A 400 W servo motor turns a robot's forearm through a toothed belt. This part sits on the motor's shaft. All distances are from the motor's mounting face.

- Shaft 14 mm across, 30 mm long, with a 5 mm key that stands 2 mm proud and lies between 5 and 28 mm. The motor's centring rim is 3 mm high.
- Belt: HTD, 5 mm pitch, 12 mm wide, running between 17.5 and 31 mm.
- The driven wheel has 48 teeth and must turn 1.6 times slower. It has one flange, on the side away from the motor.
- Peak torque 1.4 N m, both ways, at up to 3,920 rpm.
- The part goes in on its motor, through a 56 mm hole.
- It must not creep along the shaft.
- 300 a year.

The ratio fixes the teeth: 48 / 1.6 = 30, which gives 46.6 mm over the tips. The toothed width is 13.5 mm for the 12 mm belt.

One flange is enough. The driven wheel stops the belt on the side away from the motor, so mine stands on the motor's side. At 51 mm it passes the 56 mm hole.

The belt runs well out on the shaft, so a 30 mm hub, 12 mm long, reaches back toward the motor and ends 1 mm short of its centring rim. It also gives room for an M4 set screw, which presses on the key and holds the pulley endwise. The key carries the torque: 1.4 N m at 7 mm radius is 200 N, over 2 × 23 mm about 4 MPa.

That is light work for 6061-T6, which also keeps the inertia on the motor low. The blank is turned and reamed, the grooves are milled, and the keyway is broached.

CAD program (build123d, mm):

```python
"""J4 motor pulley. z = 0 is its toothed end, 31 mm from the motor's mounting face, and z points to the motor."""

from collections import namedtuple
from math import acos, atan2, cos, degrees, hypot, pi, radians, sin, sqrt, tan
from build123d import *

CUT = Mode.SUBTRACT
CENTRE = (0, 0)


def spot(axis, u, v, h):
    return Vector({"X": (h, u, v), "Y": (u, h, v), "Z": (u, v, h)}[axis[-1]])


def sign(side):
    return -1 if side[0] == "-" else 1


def way(side):
    return spot(side, 0, 0, sign(side))


def polar(r, angle, at=CENTRE):
    return at[0] + r * cos(radians(angle)), at[1] + r * sin(radians(angle))


def arcs_round(circles, inset=0):
    """Start, middle and end of each arc of a taut line, anticlockwise round circles (u, v, r); a negative r is a hollow."""
    circles = [(u, v, r - inset) for u, v, r in circles]
    normals = [degrees(atan2(b[1] - a[1], b[0] - a[0]) - acos((a[2] - b[2]) / hypot(b[0] - a[0], b[1] - a[1]))) for a, b in zip(circles, circles[1:] + circles[:1])]
    arcs = []
    for (u, v, r), before, after in zip(circles, normals[-1:] + normals, normals):
        sweep_by = (after - before) % 360 - (360 if r < 0 else 0)
        arcs.append([polar(r, before + sweep_by * share, (u, v)) for share in (0, 0.5, 1)])
    return arcs


def outline(axis, circles, h, inset=0):
    arcs = [[spot(axis, *p, h) for p in arc] for arc in arcs_round(circles, inset)]
    return Wire([edge for arc, onward in zip(arcs, arcs[1:] + arcs[:1]) for edge in (Edge.make_three_point_arc(*arc), Edge.make_line(arc[2], onward[0]))])


def slab(axis, circles, h0, h1, inset=0):
    """An outline, extruded."""
    return Solid.extrude(Face(outline(axis, circles, h0, inset)), spot(axis, 0, 0, h1 - h0))


def polygon(corners, place):
    """A face through corners (a, b) or (a, b, radius), each laid in space by place(a, b)."""
    face = Face(Wire.make_polygon([place(*c[:2]) for c in corners]))
    for a, b, r in (c for c in corners if len(c) == 3):
        face = face.fillet_2d(r, [face.vertices().sort_by_distance(place(a, b))[0]])
    return face


def turned(profile, axis="Z", at=CENTRE):
    """A closed profile of corners (diameter, h) or (diameter, h, radius), revolved."""
    return Solid.revolve(polygon(profile, lambda d, h: spot(axis, at[0], at[1] - d / 2, h)), 360, Axis(spot(axis, *at, 0), way(axis[-1])))


Recess = namedtuple("Recess", "side at d top floor open fit seal", defaults=(0, False, False))  # open: the diameter that is free already; fit: H7, with a lead-in; seal: with the long one, as an O-ring needs
Pocket = namedtuple("Pocket", "side circles top floor")
Facing = namedtuple("Facing", "side circles top floor width", defaults=(None,))  # width: only a rim so wide stands there
Holes = namedtuple("Holes", "side places d top floor kind pitch", defaults=("drill", None))  # drill, flat, ream, tap or tap through
Groove = namedtuple("Groove", "side at d width top floor")  # d: at its middle
PITCH = {3: 0.5, 4: 0.7, 5: 0.8, 6: 1, 8: 1.25, 10: 1.5, 12: 1.75}
LEAD_IN, SEAL_LEAD_IN = (0.5, 45), (1.5, 30)  # width, and angle to the axis
LIP_CONE = 20  # degrees, on the end of a shaft that enters a lip seal
DRILL_POINT = 140
OVERRUN = 2  # of a facing cut past its outline


def tap_drill(holes):
    """Pitch, core diameter, and how far the drill runs on past the thread."""
    pitch = holes.pitch or PITCH[holes.d]
    return pitch, round(holes.d - pitch + 0.01, 1), 0 if holes.kind == "tap through" else 2 * pitch


def cutters(feature):
    """What a machined feature takes away."""
    side, top, floor, out = feature.side, feature.top, feature.floor, sign(feature.side)
    if isinstance(feature, (Pocket, Facing)):
        return [slab(side, feature.circles, floor, top, -OVERRUN * isinstance(feature, Facing))]
    d = feature.d
    if isinstance(feature, Groove):
        return [turned([(d - feature.width, top), (d + feature.width, top), (d + feature.width, floor), (d - feature.width, floor)], side, feature.at)]
    if isinstance(feature, Recess):
        wide, angle = SEAL_LEAD_IN if feature.seal else LEAD_IN
        mouth = [(d + 2 * wide, top), (d, top - out * wide / tan(radians(angle)))] if feature.fit else [(d, top)]
        return [turned([(0, top), *mouth, (d, floor), (0, floor)], side, feature.at)]
    profile = [(0, top), (d, top), (d, floor)]
    if feature.kind == "tap":
        _, d, further = tap_drill(feature)
        profile += [(d, floor), (d, floor - out * further)]
    point = 0 if feature.kind in ("flat", "ream", "tap through") else d / 2 / tan(radians(DRILL_POINT / 2))
    return [turned([*profile, (0, profile[-1][1] - out * point)], side, at) for at in feature.places]


def machine(features):
    """Cuts the features from the part that is being built."""
    for holes in (False, True):
        if tools := [tool for feature in features if isinstance(feature, Holes) == holes for tool in cutters(feature)]:
            add(tools, mode=CUT)


Round = namedtuple("Round", "outside bore edge tip", defaults=((), 0.3, 0))


def stepped(steps, edge, outward, tip=0):
    """The corners (diameter, z) of a row of steps, with every projecting edge chamfered."""
    corners = []
    for k, (d, z0, z1) in enumerate(steps):
        rise = [outward * (d - steps[j][0]) / 2 if 0 <= j < len(steps) else 2 * edge for j in (k - 1, k + 1)]
        corners += [(d - 2 * outward * edge, z0), (d, z0 + edge)] if rise[0] > edge else [(d, z0)]
        corners += [(d, z1 - edge), (d - 2 * outward * edge, z1)] if rise[1] > edge else [(d, z1)]
    if tip:
        corners[-2:] = [(d, z1 - (d - tip) / 2 / tan(radians(LIP_CONE))), (tip, z1)]
    return corners


def blank(piece):
    inside = stepped(piece.bore, piece.edge, -1) if piece.bore else [(0, piece.outside[0][1]), (0, piece.outside[-1][2])]
    return turned(stepped(piece.outside, piece.edge, 1, piece.tip) + inside[::-1])


Motor = namedtuple("Motor", "flange ear body cap pilot pilot_high circle screw shaft reach key")
J4_MOTOR = Motor(60, 7, 105, 25, 50, 3, 70, 5, 14, 30, 5)
KEYWAY_DEPTH = {2: 1, 3: 1.4, 5: 2.3, 6: 2.8}
Pulley = namedtuple("Pulley", "pitch teeth bore width flange hub hub_long nose nose_long key")  # teeth from z = 0 to width, then flange and hub; the nose is a pilot, or bears on a bearing
J4_PULLEY = Pulley(5, 30, 14, 13.5, 1.5, 30, 12, 0, 0, J4_MOTOR.key)
Tooth = namedtuple("Tooth", "pitch_line depth root flare tip")  # grooves to ISO 13050, type H: the pitch line over the tips, two radii, and each flank's angle
HTD = {3: Tooth(0.38, 1.28, 1, 15, 0.3), 5: Tooth(0.57, 2.16, 1.56, 7, 0.5)}


def pulley_d(pulley):
    """Over the tips of the teeth."""
    return round(pulley.teeth * pulley.pitch / pi - 2 * HTD[pulley.pitch][0], 2)


def pulley_blank(pulley):
    rim = pulley.width + pulley.flange
    steps = [(pulley.nose, -pulley.nose_long, 0)] * bool(pulley.nose) + [(pulley_d(pulley), 0, pulley.width), (round(pulley_d(pulley) + 4), pulley.width, rim), (pulley.hub, rim, rim + pulley.hub_long)]
    return Round(steps, [(pulley.bore, steps[0][1], steps[-1][2])], 0.2)


def groove_centres(pulley):
    """Of the root radius of the groove on +x, and of the tip radius on its +y side."""
    form, rim = HTD[pulley.pitch], pulley_d(pulley) / 2
    root = (rim - form.depth + form.root, 0)
    foot = polar(form.root + form.tip, 90 + form.flare, root)
    along = foot[0] * cos(radians(form.flare)) + foot[1] * sin(radians(form.flare))
    return root, polar(sqrt(along**2 + (rim - form.tip) ** 2 - hypot(*foot) ** 2) - along, form.flare, foot)


def hub_screw(pulley):
    return pulley.width + pulley.flange + pulley.hub_long / 2


def pulley_cuts(pulley):
    return [Holes("+X", [(0, hub_screw(pulley))], 4, pulley.hub / 2, pulley.bore / 2 - 1, "tap through")]


def key_bar(wide, reach, z0, z1):
    """A key or keyway on +x, out to reach from the axis."""
    return Solid.make_box(reach, wide, z1 - z0, Plane((0, -wide / 2, z0)))


pulley = J4_PULLEY
cuts = pulley_cuts(J4_PULLEY)

form, (root, tip) = HTD[pulley.pitch], groove_centres(pulley)
crest, flank, outside = degrees(atan2(tip[1], tip[0])), form.flare - 90, pulley_d(pulley) / 2 + 1
half = [polar(form.root, 90 + form.flare, root), *(polar(form.tip, angle, tip) for angle in (flank, (flank + crest) / 2, crest - 8)), (outside, tip[1])]
with BuildPart() as part:
    add(blank(pulley_blank(pulley)))
    with BuildSketch(mode=Mode.PRIVATE) as groove:
        with BuildLine():
            left, right = ([(x, s * y) for x, y in half] for s in (1, -1))
            ThreePointArc(left[0], (root[0] - form.root, 0), right[0])
            for side in (left, right):
                Line(*side[:2])
                ThreePointArc(*side[1:4])
            Polyline(*left[3:], *right[:2:-1])
        make_face()
    with BuildSketch():
        with PolarLocations(0, pulley.teeth):
            add(groove.sketch)
    extrude(amount=pulley.width, mode=CUT)
    if pulley.key:
        add(key_bar(pulley.key, pulley.bore / 2 + KEYWAY_DEPTH[pulley.key], *pulley_blank(pulley).bore[0][1:]), mode=CUT)
    machine(cuts)

result = part.part
```
